A servo motor's shaft carries everything that turns. Positions run rearward from the flange face. The output end is 19 k6 x 40 with an M6 centre thread and a 6 x 6 x 32 key. Behind the face sit a 20 mm seal sleeve to 10.5, a 1.2 mm retaining ring, and a 20 mm bearing at 12 to 26. A brake hub, bore 26 with a 6 x 6 x 12 key, sits at 44 to 60 against a 0.5 mm shim. The rotor core, bore 24 with a 5.9 mm tab 1.5 mm high, lies at 74.2 to 129.2 between two 5 mm rings. A 15 mm bearing follows at 148 to 159, and a hollow encoder, bore 10, at 167 to 185 under an M8 nut. A belt pulls 450 N at the middle of the output end; peak torque is 10.5 Nm at up to 3000 rpm. We need 20,000 a year.

Fits for two bearings, a brake, a core and an encoder must run true to each other, so I turn the shaft from C45, with a centre supporting its free end, and grind the seats.

A 29 mm collar at 60.5 to 69.2 is the largest diameter. From there the steps fall toward both ends, so brake and front bearing go on from the front, core, rear bearing and encoder from the rear, and each passes freely until its own seat, except the front bearing: the sleeve's length ahead of it has the same 20.01 mm, so the bearing is pressed on from the flange face, over 26 mm in all. The core seat is 24.04 mm for a press fit.

Bending is highest in the grinding relief under the front bearing's rear edge, 19.6 mm across: 130 N × 129.5 mm / 740 mm³ = 23 MPa, low for C45 even with a notch factor of three.

All three keyways are 5.97 mm wide and lie on one side, so one cutter makes them in one setting. The core's keyway runs out at the rear, where the tabs slide in. The unbalance this leaves must be corrected on the rotor.

CAD program (CadQuery, mm):

```python
"""Shaft."""

import math
import cadquery as cq

SHELL_Z = 72
PITCH = {2.5: 0.45, 3: 0.5, 4: 0.7, 5: 0.8, 6: 1, 8: 1.25}
SHOULDER_L = 2.2
STACK_L = 55
STACK_Z = SHELL_Z + SHOULDER_L
STACK_END = STACK_Z + STACK_L
CORE_BORE = 24
TAB_H = 1.5
BALANCE_T = 5
FRONT_BEARING, FRONT_BEARING_Z = (20, 47, 14), 12  # 6204, fixed
REAR_BEARING, REAR_BEARING_Z = (15, 35, 11), 148  # 6202, floating
RETAINER_Z = FRONT_BEARING_Z + FRONT_BEARING[2]
RETAINER_T = 2
SPRING_Z = REAR_BEARING_Z + REAR_BEARING[2]
CLIP_GROOVE_D = 19
CLIP_GROOVE_W = 1.3
BRAKE_Z = RETAINER_Z + RETAINER_T
BRAKE_L = 32
BRAKE_HUB_BORE = 26
BRAKE_HUB_L = 16
SHIM_T = 0.5
ENCODER_BORE = 10
ENCODER_HUB_Z = 167
ENCODER_HUB_L = 18
WASHER_Z = ENCODER_HUB_Z + ENCODER_HUB_L
SHAFT_D, SHAFT_OUT, SHAFT_END = 19.01, 40, 192
CENTRE_THREAD, CENTRE_SINK_D = 16, 9
REAR_CENTRE_D = 2.5
KEY_W = 6
KEY_L = 32
KEY_Z = -20
KEY_DEPTH = 3.5
KEYWAY_W = 5.97  # P9, grips the key
BRAKE_KEY_L, BRAKE_KEY_Z = 12, 51.5
SHAFT_STEPS = {  # diameter, from, to
    "end": (SHAFT_D, -SHAFT_OUT, 0),
    "front seat": (FRONT_BEARING[0] + 0.01, 0, RETAINER_Z),
    "front shoulder": (25, RETAINER_Z, BRAKE_Z + BRAKE_L - BRAKE_HUB_L),
    "brake seat": (BRAKE_HUB_BORE + 0.03, BRAKE_Z + BRAKE_L - BRAKE_HUB_L, BRAKE_Z + BRAKE_L + SHIM_T),
    "collar": (29, BRAKE_Z + BRAKE_L + SHIM_T, STACK_Z - BALANCE_T),
    "core seat": (CORE_BORE + 0.04, STACK_Z - BALANCE_T, STACK_END + BALANCE_T + 0.5),
    "rear shoulder": (19, STACK_END + BALANCE_T + 0.5, REAR_BEARING_Z),
    "rear seat": (REAR_BEARING[0] + 0.01, REAR_BEARING_Z, SPRING_Z + 1),
    "encoder shoulder": (13, SPRING_Z + 1, ENCODER_HUB_Z),
    "encoder seat": (ENCODER_BORE - 0.02, ENCODER_HUB_Z, WASHER_Z - 3),
    "thread": (8, WASHER_Z - 3, SHAFT_END),
}
RELIEF_W, RELIEF_DEPTH = 2, 0.2  # for the grinding wheel
SHAFT_GROOVES = [  # root diameter, from, width
    (CLIP_GROOVE_D, FRONT_BEARING_Z - CLIP_GROOVE_W, CLIP_GROOVE_W),
    *[(SHAFT_STEPS[s][0] - 2 * RELIEF_DEPTH, SHAFT_STEPS[s][2] - RELIEF_W, RELIEF_W) for s in ("front seat", "brake seat")],
    *[(SHAFT_STEPS[s][0] - 2 * RELIEF_DEPTH, SHAFT_STEPS[s][1], RELIEF_W) for s in ("core seat", "rear seat", "encoder seat")],
    (6.3, SHAFT_STEPS["thread"][1], 2.6),  # thread relief
]
KEYWAYS = [  # middle, length, height of the floor above the axis
    (KEY_Z, KEY_L, round(SHAFT_D) / 2 - KEY_DEPTH),
    (BRAKE_KEY_Z, BRAKE_KEY_L, BRAKE_HUB_BORE / 2 - KEY_DEPTH),
    (STACK_Z + (STACK_L + BALANCE_T) / 2, STACK_L + BALANCE_T + KEY_W + 1, CORE_BORE / 2 - TAB_H - 0.2),
]


def lean(depth, angle):
    return depth * math.tan(math.radians(angle))


def drill_depth(d, thread):
    return thread + 3 * PITCH[d]


def turned(*corners):
    """An outline of corners (r, z), revolved about the axis."""
    return cq.Workplane("XZ").polyline(list(corners)).close().revolve(360, (0, 0), (0, 1))


def tapped_centre(d, thread, sink_d):
    """A tapped hole up from the output end, with a 60 degree countersink and the drill's point."""
    core_r = (d - PITCH[d]) / 2
    depth = drill_depth(d, thread)
    return turned(
        (0, 0),
        (sink_d / 2, 0),
        (d / 2, lean((sink_d - d) / 2, 60)),
        (d / 2, thread),
        (core_r, thread),
        (core_r, depth),
        (0, depth + lean(core_r, 20)),
    ).translate((0, 0, -SHAFT_OUT))


def shaft_contour():
    """Corners (r, z) from the output end to the encoder end; each step has a lead-in on the side that parts come from."""
    corners, steps = [], list(SHAFT_STEPS.values())
    for k, (d, start, end) in enumerate(steps):
        r = d / 2
        before, after = (steps[i][0] if 0 <= i < len(steps) else 0 for i in (k - 1, k + 1))
        edge = 0.8 if 0 in (before, after) else 0.3
        corners += [(r - edge, start), (r, start + edge)] if before < d else [(r, start)]
        corners += [(r, end - edge), (r - edge, end)] if after < d else [(r, end)]
    return corners


shaft = turned((0, -SHAFT_OUT), *shaft_contour(), (0, SHAFT_END))

for root, start, width in SHAFT_GROOVES:
    ring = cq.Workplane("XY", origin=(0, 0, start)).circle((root + 3) / 2).circle(root / 2).extrude(width)
    shaft = shaft.cut(ring)

shaft = shaft.cut(tapped_centre(6, CENTRE_THREAD, CENTRE_SINK_D))
shaft = shaft.cut(
    turned((0, SHAFT_END), (REAR_CENTRE_D / 2, SHAFT_END), (0, SHAFT_END - lean(REAR_CENTRE_D / 2, 60)))
)

for middle, length, floor in KEYWAYS:
    plane = cq.Plane(origin=(0, floor, middle), xDir=(0, 0, 1), normal=(0, 1, 0))
    shaft = shaft.cut(cq.Workplane(plane).slot2D(length, KEYWAY_W).extrude(KEY_W))

result = shaft
```
